Behind a spinning rotor, a fixed inductive sensor must notice at any angle when two sliding pins have moved back 1.5 mm. Design the target that the pins carry. They stand at (21, -1.5) and (-21, 1.5) mm from the axis and end in spigots 2.03 across and 1.8 long. The sensor's 3 mm face is centred 22.9 mm from the axis, lies 3.9 mm behind the rotor's back, and responds to steel within 1 mm. The target moves in an annular trench 34 mm inside and 49.6 mm outside, with 4.5 mm from the rotor's back to the floor. It also keeps the pins from being pulled out forward. 300 a year; some damp air gets in.

Only a full ring looks the same to the sensor at every angle, and an inductive sensor sees plain steel best, so this is 2 mm DC01 sheet, cut by laser. The outside is 48.6, leaving 0.5 mm to the trench wall and covering nearly all of the sensor's face. The 36 mm bore leaves 1 mm inside.

At 2 mm thick the ring rests against the rotor's back when free, and still has 1 mm to the floor after its 1.5 mm stroke. It is also just thicker than the spigots are long, so nothing stands out toward the sensor. The gap to the sensor's face is 1.9 mm when the ring is free, out of range, and 0.4 mm after the stroke, well within it.

The pins' holes lie near the middle of the band, with about 2 mm of steel on either side. They must hold a press fit, which a laser-cut hole won't do reliably, so they are drilled and reamed to 2.0 in a jig and kept free of plating. Zinc keeps off rust.

CAD program (CadQuery, mm):

```python
"""Feeler ring. Its side toward the sensor lies on z = 0; the holes' lead-ins are on the other side, toward the rotor."""

import cadquery as cq

FEELER_PIN_AT = (21, -1.5)
SPIGOT_LEAD = 0.2
RING_SPIGOT_HOLE = 2
FEELER_RING_D, FEELER_RING_BORE, FEELER_RING_T = 48.6, 36, 2
FEELER_PINS = [(side * FEELER_PIN_AT[0], side * FEELER_PIN_AT[1]) for side in (1, -1)]

ring = (
    cq.Workplane("XY")
    .circle(FEELER_RING_D / 2)
    .circle(FEELER_RING_BORE / 2)
    .extrude(FEELER_RING_T)
    .faces(">Z")
    .workplane(origin=(0, 0, FEELER_RING_T))
    .pushPoints(FEELER_PINS)
    .cskHole(RING_SPIGOT_HOLE, RING_SPIGOT_HOLE + 2 * SPIGOT_LEAD, 90)
)

result = ring
```
